Two sprung wheel arms, one on each side of a vehicle, swing a few degrees about one common axis. This part is that axis.

Along it, from the vehicle's middle:

- Chassis plates 5 mm thick have reamed 20 mm holes; their outer faces are at ±200.
- Each arm turns on flanged plain bushes of 20 mm bore, which occupy 200.5 to 233.5.
- A washer of 30 mm outside diameter, held by an M8 screw, must keep each arm on without clamping it.
- The part goes in from the side, through 22 mm holes in the chassis flanges.
- Each wheel runs 43 mm outside the middle of its bushes. It presses up with at most 1,000 N and pushes lengthwise with up to 600 N.
- Indoor use with some floor dust; 150 a year.

One through shaft keeps both arms in line. Two stubs would have to take their bending from a single 5 mm plate each.

The wheel runs 60 mm outside the chassis plate's face. Its two forces together make 1,170 N, so the shaft sees at most 70 N m there. At 20 mm diameter that is 70,000 / 785 = 89 MPa, low for C45.

I start from bright 20 mm bar, which slides in the reamed plates as it comes. Only the ends are turned, to 19.95 from ±200.5 outward, so that they run freely in the bushes. There is no head, so the shaft passes the 22 mm holes.

It is 467.4 mm long. Each end stands 0.2 mm beyond its bush, so the washer tightens on the shaft and not on the arm. The M8 threads are 20 mm deep. Blackening keeps rust off.

The model, in OpenSCAD:

```openscad
// Pivot shaft.

$fn = 96;

eps = 0.01;

BOTH = [1, -1];
WEB_Y = 200;
PIVOT_D = 20;
ARM_Y = 202;
ARM_T = 30;
HOUSING_Y = ARM_Y + ARM_T;

PIVOT_HALF = HOUSING_Y + 1.7;
PIVOT_TAP = 20;
TAP_D = 8;
CHAMFER = 1;

journal = PIVOT_D - 0.05;
step = WEB_Y + 0.5;

module body() {
    rotate_extrude()
        polygon([
            [0, -PIVOT_HALF],
            [journal / 2 - CHAMFER, -PIVOT_HALF],
            [journal / 2, -PIVOT_HALF + CHAMFER],
            [journal / 2, -step],
            [PIVOT_D / 2, -step],
            [PIVOT_D / 2, step],
            [journal / 2, step],
            [journal / 2, PIVOT_HALF - CHAMFER],
            [journal / 2 - CHAMFER, PIVOT_HALF],
            [0, PIVOT_HALF]
        ]);
}

module holes(d, depth) {
    for (s = BOTH)
        translate([0, 0, s * (PIVOT_HALF - depth / 2 + eps / 2)])
            cylinder(d = d, h = depth + eps, center = true);
}

difference() {
    body();
    holes(TAP_D, PIVOT_TAP);
}
```
